This is one of two legs that hold a 101.6 mm robot wheel under its steering pulley. Origin: wheel centre, X along the axle, Z up.

The pulley's underside is at z = 45.2, with 1/4-20 threads at x = -31, y = ±20.3, joined by a groove 10 mm wide and 2.7 mm deep. Around the pulley, level with its underside, lies a bearing's inner ring, 44.5 to 46.5 mm from the steering axis. The leg must hold it up. Screw heads start at 49.4 mm.

The axle is a 9.5 mm shoulder screw whose 14.3 mm head seats at x = -38. The wheel's side is at x = -19.05. Its bearing's inner ring, 13.6 mm across, ends at x = -19.55 and needs 0.15 mm of end play against the leg.

Loads: 370 N upward in a landing, or 197 N sideways at the axle. The leg must come off downward with hex keys. 1,500 a year.

The leg is milled from 7075-T6 bar in three set-ups: inner side with outline, outer side, top.

A tongue 9.95 mm wide and 2.5 mm high fits the pulley's groove and locates the leg, so the screws only clamp. They go up through 6.6 mm holes in two ears 14.6 mm thick and come out from below. At the top a 6 mm ledge reaches 46.6 mm from the steering axis. It supports the bearing's inner ring and stays 2.8 mm from the screw heads.

Between the faces at x = -21.5 and -38 the stem is 16.5 mm deep. A slot 12 mm wide lightens it and leaves two strips of about 5 mm. If this leg took the whole 197 N, the moment at the ears would be 6 N m, or about 13 MPa.

A 13.2 mm boss stands 1.8 mm proud at the axle. It meets only the inner ring and leaves the 0.15 mm of play.

CAD program (FreeCAD, mm):

```python
"""Plain leg."""

from math import acos, atan, cos, hypot, sin, tan
import FreeCAD as App
import Part
from FreeCAD import Vector

INCH = 25.4
QUARTER_CLEAR = 6.6  # clearance hole of a 1/4-20 bolt
LEAD = 0.4  # lead-in chamfer of bores, seats and shaft ends
SLIP = 0.05  # play of a locating tongue or spigot
END_PLAY = 0.15
WHEEL_R, WHEEL_W = 2 * INCH, 1.5 * INCH
MAIN_Z = 96
PLAIN_LEG_X, FORK_BOLT_Y = -31, 20.3
PLAIN_LEG_BOLTS = [(PLAIN_LEG_X, y) for y in (-FORK_BOLT_Y, FORK_BOLT_Y)]
TONGUE_W = 10
TONGUE_H = 2.5
LEG_TOP, LEG_HALF, LEG_TIP_R, LEG_CORNER = MAIN_Z - WHEEL_R, 26.5, 10, 4.2
LEDGE_R, LEDGE_H = 46.6, 6  # the ledge under the main bearing's inner ring
PLAIN_LEG_IN, PLAIN_LEG_OUT, EAR_H, STEM_HALF = -21.5, -38, 14.6, 11.2
STEM_SLOT_W, STEM_SLOT_L, STEM_SLOT_Z, THRUST_D = 12, 26, 24, 13.2
AXLE_BORE = 9.55
R6_X = -WHEEL_W / 2 - 0.5
THRUST_X = R6_X - END_PLAY  # the wheel's end play lies between its bearing's inner ring and this leg
X_AXIS = Vector(1, 0, 0)


def rounded(corners):
    """The edges of an open path through (point, radius) corners."""
    edges = []
    start = corners[0][0]
    for i in range(1, len(corners) - 1):
        point, radius = corners[i]
        if radius:
            back = (corners[i - 1][0] - point).normalize()
            ahead = (corners[i + 1][0] - point).normalize()
            half_angle = back.getAngle(ahead) / 2
            reach = radius / tan(half_angle)
            middle = point + (back + ahead).normalize() * (radius / sin(half_angle) - radius)
            first, last = point + back * reach, point + ahead * reach
            edges.append(Part.LineSegment(start, first).toShape())
            edges.append(Part.Arc(first, middle, last).toShape())
            start = last
        else:
            edges.append(Part.LineSegment(start, point).toShape())
            start = point
    edges.append(Part.LineSegment(start, corners[-1][0]).toShape())
    return edges


def bar(a, b, width, along):
    """A round-ended strip between two centres, extruded along a vector."""
    end = (b - a).normalize() * (width / 2)
    side = along.cross(b - a).normalize() * (width / 2)
    strip = Part.Wire([
        Part.LineSegment(a + side, b + side).toShape(),
        Part.Arc(b + side, b + end, b - side).toShape(),
        Part.LineSegment(b - side, a - side).toShape(),
        Part.Arc(a - side, a - end, a + side).toShape(),
    ])
    return Part.Face(strip).extrude(along)


def leg_outline(x, corners):
    """A leg seen along the axle: the right half's (y, z, radius) corners from the middle of the top, mirrored, and a round tip about the axle."""
    y, z, _ = corners[-1]
    touch = atan(z / y) - acos(LEG_TIP_R / hypot(y, z))
    half = [*corners, (LEG_TIP_R * cos(touch), LEG_TIP_R * sin(touch), 0)]
    path = [(Vector(x, -y, z), r) for y, z, r in half[::-1]] + [(Vector(x, y, z), r) for y, z, r in half]
    tip = Part.Arc(path[-1][0], Vector(x, 0, -LEG_TIP_R), path[0][0]).toShape()
    return Part.Face(Part.Wire(rounded(path) + [tip]))


ear = LEG_TOP - EAR_H
outline = leg_outline(PLAIN_LEG_IN, [(LEG_HALF, LEG_TOP, 0), (LEG_HALF, ear, 1), (STEM_HALF, ear, LEG_CORNER)])
leg = outline.extrude(Vector(-(LEDGE_R + 1 + PLAIN_LEG_IN), 0, 0))

# What is milled from the blank: outside the ledge, and under the ledge down to the outer face
ledge_z = LEG_TOP - LEDGE_H
ring = Part.makeCylinder(2 * LEDGE_R, LEDGE_H, Vector(0, 0, ledge_z)).cut(
    Part.makeCylinder(LEDGE_R, LEDGE_H, Vector(0, 0, ledge_z)))
under = Part.makeBox(LEDGE_R, 2 * LEDGE_R, 2 * LEDGE_R,
                     Vector(PLAIN_LEG_OUT - LEDGE_R, -LEDGE_R, ledge_z - 2 * LEDGE_R))
leg = leg.cut(ring).cut(under)

tongue = bar(*[Vector(x, y, LEG_TOP) for x, y in PLAIN_LEG_BOLTS], TONGUE_W - SLIP, Vector(0, 0, TONGUE_H))
# stops the inner ring of the wheel bearing
thrust = Part.makeCylinder(THRUST_D / 2, THRUST_X - PLAIN_LEG_IN, Vector(PLAIN_LEG_IN, 0, 0), X_AXIS)
leg = leg.fuse(tongue).fuse(thrust)

slot_reach = (STEM_SLOT_L - STEM_SLOT_W) / 2
leg = leg.cut(bar(Vector(0, 0, STEM_SLOT_Z - slot_reach), Vector(0, 0, STEM_SLOT_Z + slot_reach),
                  STEM_SLOT_W, Vector(-2 * LEDGE_R, 0, 0)))

# axle bore with its lead-in
outer_face = Vector(PLAIN_LEG_OUT, 0, 0)
leg = leg.cut(Part.makeCylinder(AXLE_BORE / 2, LEDGE_R, outer_face, X_AXIS))
leg = leg.cut(Part.makeCone(AXLE_BORE / 2 + LEAD, AXLE_BORE / 2, LEAD, outer_face, X_AXIS))

for x, y in PLAIN_LEG_BOLTS:
    leg = leg.cut(Part.makeCylinder(QUARTER_CLEAR / 2, EAR_H + TONGUE_H + 1, Vector(x, y, ear - 1)))

result = leg.removeSplitter()
Part.show(result)
```
